- A laboratory pump draws from a second bottle standing beside it. This part covers that bottle's neck and guides the suction tube in.
- Bottle: GL45 neck, thread 45 × 4, 12 mm long from the rim down. Below it is a bead: its upper face slopes from 42 mm across, 23 mm below the rim, to 48.4 mm across at 24.5 mm.
- Tube: 5 mm outside, 3.5 mm bore. It passes the rim's level on the bottle's axis, leaning 7.5 to 9°, and must slide through by hand.
- Each stroke takes up to 60 mL out, and air has to replace it.
- Turned on and off by hand, often with wet gloves. It carries no load beyond that and the limp tube.
- Meets fumes and drips of acids and ethanol at 15 to 40 °C, and steam at 121 °C.
- 5,000 are needed a year.

A plain screw cap with one hole does both jobs, guiding the tube and letting air in.

- **Hole, 6.5 mm:** the gap round the tube is π/4 × (6.5² − 5²) = 13.5 mm², more than the tube's own bore of 9.6 mm². Air therefore enters at least as easily as liquid leaves, and no separate vent is needed. A tube leaning 9° through the 3 mm top needs about 5.5 mm, so it still slides.
- **Thread:** GL45, 12 mm long, to match the neck. The rim meets the flat ceiling.
- **Skirt:** it reaches 23 mm below the rim and stops about 0.8 mm above the bead's sloping face, so the cap tightens on the rim first.
- **Grip:** 48 shallow grooves round the top 10 mm of a 50.8 mm cap give wet gloves a hold.

It is injection-moulded in PP, which bears the fumes and the steam. The tool parts at the lower edge of the grip band, and the threaded core unscrews.

The model, in CadQuery:

```python
"""Neck fitting."""

from math import cos, radians, tan
import cadquery as cq

GL45 = 45
GL45_L = 12
CAP_D, CAP_SKIRT, CAP_TOP, CAP_GRIP, CAP_RIBS = 50.8, 23, 3, 8, 48
TUBE_D = 5


def flutes(count, r, z, length, taper, d, depth):
    """Round grooves up a cone that narrows by taper from radius r at height z."""
    lean = radians(taper)
    groove = cq.Solid.makeCylinder(
        d / 2, length / cos(lean), cq.Vector(0, 0, 0), cq.Vector(-tan(lean), 0, 1)
    )
    return (
        cq.Workplane("XY", origin=(0, 0, z))
        .polarArray(r + d / 2 - depth, 180 / count, 360, count)
        .eachpoint(lambda loc: groove.moved(loc), useLocalCoordinates=True)
    )


hole = TUBE_D + 1.5

r = CAP_D / 2
part = (
    cq.Workplane("XZ")
    .polyline([
        (hole / 2, 0),
        (GL45 / 2, 0),
        (GL45 / 2, -GL45_L),
        (GL45 / 2 + 0.2, -GL45_L - 0.3),
        (GL45 / 2 + 0.3, -CAP_SKIRT),
        (r - 0.45, -CAP_SKIRT),
        (r - 0.28, -CAP_GRIP),
        (r, -CAP_GRIP),
        (r - 0.2, CAP_TOP),
        (hole / 2, CAP_TOP),
    ])
    .close()
    .revolve(360, (0, 0, 0), (0, 1, 0))
    .faces(">Z")
    .edges(cq.selectors.RadiusNthSelector(-1))
    .fillet(0.8)
)

result = part.cut(flutes(CAP_RIBS, r, 1 - CAP_GRIP, CAP_GRIP + CAP_TOP, 1.1, 2, 0.28))
```
